This part closes a toy car's steering gear from above. Millimetres; z from the ground, y from mid-wheelbase, nose −y.

- Two Ø2.9 posts, tops z13, at (±4.6,−13.9), take 1.2×4 screws.
- It guides Ø1.2 shafts: kingpins (±8.6,−21.1), tips z14.4, which turn and slide; crank (0,−20), tip z14.
- It holds down three Ø5.6 gears with 0.1 end play: (−4.44,−22.07), top z10.3; (−2.53,−25.12), z11.5; (1.03,−25.63), z12.7. The last one's Ø0.6 pin reaches z13.6.
- It steadies a Ø4 motor, top z11.2, at (4.54,−24.82); its pinion drives the last gear and ends at z12.9.
- Springs of Ø2.1 round the kingpins push up at z13, 0.15 N each. In a drop, the knuckles strike there.
- Pads at (±6.6,−20.5), z14.15, back it; the bonnet is at z15 over the gears.
- It goes on by hand, over all shafts at once.
- 100,000 a year.

Four shafts and a motor have to enter together, so the order in which they engage shapes this part. Two sockets reach down to z 11.4 and meet their posts with 1.6 mm still to go. The kingpins follow at 1.4 mm, the crank at 1 mm, and the gear pin and motor at 0.8 mm. Every mouth is chamfered.

The sockets have 0.1 mm of play a side, because they only guide. The gear pin's close hole, 0.64 mm, then sets the plate's place beside the motor, where the mesh needs it. Shaft holes are 1.26 mm.

The plate is 1 mm thick and lies 0.15 mm under the bonnet's pads, which back it when a knuckle strikes. Bosses end 0.1 mm above each gear. A collar holds the motor's top and is cut away where the last gear's wheel meets the pinion.

I mould it in ABS, with the holes, the sockets and the lower bosses on the core's side.

The part in CadQuery (millimetres):

```python
"""Upper plate. Its two sockets guide it down before any shaft meets its hole; the gear pin beside the motor's collar then locates it."""

import math
import cadquery as cq

SIDES = (1, -1)
DRAFT, PIN_DRAFT = 1, 0.6  # degrees
WALL = 1
PLAY = 0.06
AXLE_Y = 20.5
CLEAR_D = 1.35
POST_D = 2.9
SOCKET_D = 4.7
MODULE = 0.2
PINION_TEETH = 9
WHEEL_TEETH = 27
CRANK_TEETH = 40
WHEEL_FACE, PINION_FACE, GEAR_STEP, GEAR_PIN, END_PLAY = 1, 1.3, 1.2, 0.6, 0.1
STAGE = MODULE * (PINION_TEETH + WHEEL_TEETH) / 2
CRANK_STAGE = MODULE * (PINION_TEETH + CRANK_TEETH) / 2


def stepped(start, steps):
    """The places reached by steps of a length at an angle."""
    places = [start]
    for length, angle in steps:
        places.append((places[-1][0] + length * math.cos(math.radians(angle)), places[-1][1] + length * math.sin(math.radians(angle))))
    return places[1:]


STEER_MOTOR = dict(d=4, length=8, shaft=0.7, out=1.7)
KINGPIN_X = 8.6
KINGPIN_D = 1.2
TRAIL = 0.6  # the wheels run behind their kingpins, and so centre themselves in the linkage's play
KINGPIN_Y, PIVOT_D = -AXLE_Y - TRAIL, KINGPIN_D + PLAY
CRANK_AT = (0, -20)
PIVOTS = [CRANK_AT, *((s * KINGPIN_X, KINGPIN_Y) for s in SIDES)]
STEER_AT = stepped(CRANK_AT, [(CRANK_STAGE, 205), (STAGE, -58), (STAGE, -8), (STAGE, 13)])  # three gear pins and the motor
STEER_GEAR_Z = [8 + k * GEAR_STEP for k in range(3)]
GEAR_H = WHEEL_FACE + PINION_FACE
STEER_MOTOR_Z = 11.2
COLLAR_Z = 10.4
STEER_PIN_L = 6
STEER_PIN_Z = [z - sunk for z, sunk in zip(STEER_GEAR_Z, (3.7, 3.7, 2.8))]  # their feet; only the pin beside the motor reaches into the upper plate
PLATE_Z, PLATE_FRONT, PLATE_SPIGOT, PLATE_ROOM, PLATE_SCREWS = 13, -27.1, 1.6, 0.2, [(s * 4.6, -13.9) for s in SIDES]


def post(at, d, foot, tip, draft=DRAFT):
    """A drafted post or core pin, d across at its tip."""
    height = abs(tip - foot)
    wide = d / 2 + height * math.tan(math.radians(draft))
    base, direction = cq.Vector(*at, foot), cq.Vector(0, 0, 1 if tip > foot else -1)
    if draft:
        return cq.Solid.makeCone(wide, d / 2, height, base, direction)
    return cq.Solid.makeCylinder(d / 2, height, base, direction)


def lead_in(at, d, mouth, depth):
    """A chamfer in the mouth of an upright hole; depth is negative where the hole goes down."""
    return post(at, d, mouth, mouth + depth, 45)


def both_sides(half):
    """A whole outline from its left half, which starts and ends on the middle line."""
    return [*half[1:-1], *((-x, y) for x, y in half[-2:0:-1])]


ear = [(x, KINGPIN_Y + y) for x, y in ((7, -2.1), (10.1, -1.4), (10.1, 1.4), (7, 2.5))]
outline = [(0, PLATE_FRONT), (3.4, PLATE_FRONT), (6.6, -25.6), *ear, (6.4, -11.9), (2.6, -11.9), (2, -16), (0, -16)]
top, motor, can = PLATE_Z + WALL, STEER_AT[3], STEER_MOTOR["d"]
wheel_room = lambda at: post(at, MODULE * WHEEL_TEETH + 0.5, COLLAR_Z - 1, PLATE_Z, PIN_DRAFT)
thrust = [z + GEAR_H + END_PLAY for z in STEER_GEAR_Z]

plate = (
    cq.Workplane("XY", origin=(0, 0, PLATE_Z))
    .polyline(both_sides(outline))
    .close()
    .extrude(WALL)
    .edges("|Z")
    .fillet(0.7)
)
for at in PLATE_SCREWS:
    plate = plate.union(post(at, SOCKET_D + PLATE_ROOM, top, PLATE_Z - PLATE_SPIGOT))
plate = plate.union(post(motor, can + 1.8, top, COLLAR_Z))  # collar round the top of the motor's can
for at, z, wheel in zip(STEER_AT, thrust, STEER_AT[1:3]):  # bosses that hold the gears down, relieved for the next wheel
    plate = plate.union(post(at, 2, PLATE_Z, z)).cut(wheel_room(wheel))
plate = (
    plate.union(post(STEER_AT[2], 1.6, PLATE_Z, thrust[2]))
    .union(post(STEER_AT[2], 1.8, top, top + 0.5))
    .cut(post(motor, can + 0.03, COLLAR_Z, STEER_MOTOR_Z + 0.05, 0))
    .cut(lead_in(motor, can + 0.03, COLLAR_Z, 0.25))
    .cut(post(motor, can - 1, COLLAR_Z, PLATE_Z + END_PLAY))
)
for at in PLATE_SCREWS:
    plate = plate.cut(post(at, POST_D + PLATE_ROOM, PLATE_Z - PLATE_SPIGOT, PLATE_Z))
    plate = plate.cut(lead_in(at, POST_D + PLATE_ROOM, PLATE_Z - PLATE_SPIGOT, 0.35))
plate = plate.cut(post(STEER_AT[2], GEAR_PIN + 0.04, thrust[2], STEER_PIN_Z[2] + STEER_PIN_L + 0.2, 0))
plate = plate.cut(lead_in(STEER_AT[2], GEAR_PIN + 0.04, thrust[2], 0.2))
for at in PIVOTS:
    plate = plate.cut(post(at, PIVOT_D, PLATE_Z, top, 0))
    plate = plate.cut(lead_in(at, PIVOT_D, PLATE_Z, 0.22))
plate = (
    plate.copyWorkplane(cq.Workplane("XY", origin=(0, 0, top)))
    .pushPoints([*PLATE_SCREWS, motor])
    .hole(CLEAR_D)
)

result = plate
```
